Under a racing quadcopter's base plate, a battery of 58–62 × 21–23 × 17–19 mm and 40 g must be held in flight, pulling down with about 3 N at full thrust, and changed by hand without tools. The holder fixes to the plate's flat underside by four M2 screws with heads 3.5 mm across and 1.3 mm high; from the plate's centre they lie 7.6 mm either side at 19 mm ahead and 7 mm either side at 43.5 mm behind. Two post heads, also 1.3 mm high, project below the plate on the centreline 18 mm ahead and behind, a USB plug of 7 × 10.6 mm must reach the centre when the battery is out, the nose piece begins 21.9 mm ahead, and the plate ends 46.5 mm behind, 21.8 mm wide there. The craft lands on this part, and 2,000 are needed a year.

A holder that stretches over packs of different sizes and takes landings wants a soft, tough material, so it is moulded in TPU. It is a sleeve 23 mm wide inside at the stop, with 1.1 mm walls. Beads on walls and floor press on a middle-sized pack.

A stop closes the front and a strap 4 mm high closes the heel, 59.6 mm apart. The longest pack stretches the strap by 2.4 mm; the shortest keeps 1.6 mm of play. A pack of the smallest size also clears the beads, by 0.2 mm across and 0.6 mm in height, so nothing grips it: it needs 2 mm of soft foam at the stop and 1 mm on its top. A tab pulls the strap down, and the side walls are cut away near the heel for the fingers.

The roof is 3 mm thick. Channels from below leave a 1 mm web under the plate for the screws, and keep their heads 0.7 mm off the pack. A trough on top covers the post heads. An 8.4 × 12 mm port through roof and floor passes the USB plug. The raked front and open heel let a driver reach the screws.

With straight walls and floor the part would cling to the core that shapes its tunnel. They therefore lean out by 0.5° toward the heel, inside and out, which is 0.4 mm over their 45 mm. The strap is wider by as much on each side. The beads' crests run straight, to press evenly along the pack, and so do the roof and its channels; these are shallow enough for soft TPU to be drawn off the core. The strap is stretched off the core as it is off a pack.

CAD program (CadQuery, mm):

```python
"""Pouch. A closed sleeve with a stop in front and a stretch strap behind. To change the pack, the strap is pulled down off its heel by the tab.
The origin is the middle of the plate's top face, 2 mm above the underside that the pouch lies on; ahead is -y and up is +z."""

import cadquery as cq

M2_CLEAR = 2.2
FRONT_X, FRONT_Y = 7.6, -19
REAR_X, REAR_Y = 7, 43.5
FRONT_STANDOFFS = [(FRONT_X, FRONT_Y), (-FRONT_X, FRONT_Y)]
REAR_STANDOFFS = [(REAR_X, REAR_Y), (-REAR_X, REAR_Y)]
STANDOFFS = FRONT_STANDOFFS + REAR_STANDOFFS
PLATE_T = 2
REAR = 46.5
TAIL_HALF = 10.9
PACK_W, PACK_L, PACK_H, PACK_R, PACK_FRONT = 22, 60, 18, 3, -20.9  # 3S 520 mAh pack
POUCH_WALL, ROOF_T, ROOF_WEB, STOP_T, POUCH_TOP_R = 1.1, 3, 1, 0.9, 2
SIDE_PLAY, FLOOR_PLAY, PACK_SQUEEZE, BEAD_W, FLOOR_BEAD_X = 0.5, 0.8, 0.4, 2.4, 6.5
CHANNEL_X, CHANNEL_W = 7.3, 4.6
PACK_TOP, PACK_HEEL = -PLATE_T - ROOF_T, PACK_FRONT + PACK_L
POUCH_HALF, POUCH_FRONT = PACK_W / 2 + SIDE_PLAY + POUCH_WALL, PACK_FRONT - STOP_T
DECK = PLATE_T + ROOF_T + PACK_H + FLOOR_PLAY + POUCH_WALL  # from the plate's top face down to the pouch's underside, at the front end
DRAFT = 0.0087  # 0.5 degrees, as a slope
FLOOR_FRONT, FLOOR_REAR, RAKE_END = -10, 24, 39
STRAP_TOP, STRAP_H, STRAP_SLOT, TAB_W, TAB_L = -12.5, 4, 1.5, 9, 8
PORT_W, PORT_L = 8.4, 12  # passes a micro USB plug of 7 x 10.6


def mirrored(half):
    """A closed outline from its +x half."""
    return half + [(-x, *rest) for x, *rest in reversed(half) if x]


def rounded(half, high_r, low_r=0):
    """A sketch of a mirrored outline, with its high and low corners rounded."""
    outline = mirrored(half)
    sketch = cq.Sketch().polygon(outline + outline[:1]).vertices(">Y").fillet(high_r).reset()
    if low_r:
        sketch = sketch.vertices("<Y").fillet(low_r).reset()
    return sketch


def across_spine(y):
    return cq.Workplane("XZ", origin=(0, y, 0))


def lean(y):
    """How far the walls and the floor have moved out at y, so that the mould's core leaves toward the heel."""
    return DRAFT * (y - POUCH_FRONT)


def sleeve(front, half, floor, top, floor_r, top_r):
    """A rounded bar from front to the rear end, with leaning walls and floor."""
    sections = [
        rounded([(half + lean(y), floor - lean(y)), (half + lean(y), top)], top_r, floor_r).moved(cq.Location((0, 0, front - y)))
        for y in (front, REAR)
    ]
    return across_spine(front).placeSketch(*sections).loft(ruled=True)


def pouch_room():
    """The tunnel for the pack, from the front stop out through the rear end, so that the channels reach the rear screws."""
    half, floor = POUCH_HALF - POUCH_WALL, -DECK + POUCH_WALL
    tunnel = sleeve(PACK_FRONT, half, floor, PACK_TOP, PACK_R, POUCH_TOP_R - POUCH_WALL)
    channels = (  # channels keep the screw heads off the pack
        across_spine(PACK_FRONT)
        .pushPoints(mirrored([(CHANNEL_X, PACK_TOP)]))
        .rect(CHANNEL_W, 2 * (ROOF_T - ROOF_WEB))
        .extrude(PACK_FRONT - REAR)
    )
    # beads on the springy walls and floor take up the play; their crests run straight
    wall_beads = (
        across_spine(PACK_FRONT)
        .pushPoints(mirrored([(half, STRAP_TOP - STRAP_H / 2)]))
        .ellipse(SIDE_PLAY + PACK_SQUEEZE, BEAD_W / 2)
        .extrude(PACK_FRONT - REAR)
    )
    floor_beads = (
        across_spine(PACK_FRONT)
        .pushPoints(mirrored([(FLOOR_BEAD_X, floor)]))
        .ellipse(BEAD_W / 2, FLOOR_PLAY + PACK_SQUEEZE)
        .extrude(PACK_FRONT - REAR)
    )
    return tunnel.union(channels).cut(wall_beads).cut(floor_beads)


def heel_notch():
    """What is cut from the walls above the heel strap, so that fingers reach the pack's sides."""
    corner = (FLOOR_REAR, STRAP_TOP + STRAP_SLOT)
    rake = (
        cq.Sketch()
        .polygon([corner, (FLOOR_REAR, STRAP_TOP), (REAR, STRAP_TOP), (REAR, PACK_TOP), (RAKE_END, PACK_TOP), corner])
        .vertices(cq.selectors.NearestToPointSelector((*corner, 0)))
        .fillet(STRAP_SLOT)
        .reset()
    )
    return cq.Workplane("YZ").placeSketch(rake).extrude(POUCH_HALF + 1, both=True)


strap_back, strap_half = PACK_HEEL - PACK_SQUEEZE, POUCH_HALF + lean(FLOOR_REAR)
roof = cq.Workplane("XY", origin=(0, 0, -PLATE_T))

pouch = sleeve(POUCH_FRONT, POUCH_HALF, -DECK, -PLATE_T, PACK_R + POUCH_WALL, POUCH_TOP_R)

# the roof narrows to the plate's tail
tail_cut = (
    cq.Workplane("XY", origin=(0, 0, -PLATE_T))
    .polyline([(POUCH_HALF + 1, RAKE_END), (POUCH_HALF + 1, REAR), (TAIL_HALF, REAR), (TAIL_HALF, REAR_Y)])
    .close()
    .extrude(-ROOF_T)
)
pouch = pouch.cut(tail_cut).cut(tail_cut.mirror("YZ"))
pouch = pouch.cut(pouch_room()).cut(heel_notch())

# raked front and open heel, which also let the driver at the screws
raked_front = (
    cq.Workplane("YZ")
    .polyline([(POUCH_FRONT, STRAP_TOP), (POUCH_FRONT, -DECK - 1), (FLOOR_FRONT, -DECK - 1), (FLOOR_FRONT, -DECK), (PACK_FRONT, STRAP_TOP)])
    .close()
    .extrude(POUCH_HALF + 1, both=True)
)
open_heel = (
    cq.Workplane("YZ")
    .polyline([(FLOOR_REAR, STRAP_TOP), (FLOOR_REAR, -DECK - 1), (REAR, -DECK - 1), (REAR, STRAP_TOP)])
    .close()
    .extrude(POUCH_HALF + 1, both=True)
)
pouch = pouch.cut(raked_front).cut(open_heel)

# heel strap, a little shorter than the pack
strap, strap_room = (
    cq.Workplane("XY", origin=(0, 0, STRAP_TOP))
    .placeSketch(
        rounded(
            [(strap_half - inset, FLOOR_REAR), (strap_half - inset, strap_back + POUCH_WALL - inset)],
            POUCH_TOP_R + POUCH_WALL - inset,
        )
    )
    .extrude(-STRAP_H)
    for inset in (0, POUCH_WALL)
)
pouch = pouch.union(strap.cut(strap_room))

# pull tab
tab = (
    cq.Workplane("XY", origin=(0, 0, STRAP_TOP - STRAP_H))
    .placeSketch(rounded([(TAB_W / 2, strap_back), (TAB_W / 2, strap_back + POUCH_WALL + TAB_L)], PACK_R))
    .extrude(POUCH_WALL)
)
pouch = pouch.union(tab)

# the spine posts' heads lie in a trough in the roof, which covers them
pouch = (
    pouch.copyWorkplane(roof)
    .polyline(mirrored([(PORT_W / 2, PACK_FRONT + 0.5), (PORT_W / 2, REAR - POUCH_WALL)]))
    .close()
    .cutBlind(POUCH_WALL - ROOF_T)
)

# USB port through roof and floor, used with the pack out
port = (
    cq.Workplane("XY", origin=(0, 0, -PLATE_T))
    .rect(PORT_W, PORT_L)
    .extrude(PLATE_T - DECK - 1)
    .edges("|Z")
    .fillet(1.5)
)
pouch = pouch.cut(port)

pouch = pouch.copyWorkplane(roof).pushPoints(STANDOFFS).hole(M2_CLEAR, ROOF_WEB)

result = pouch
```
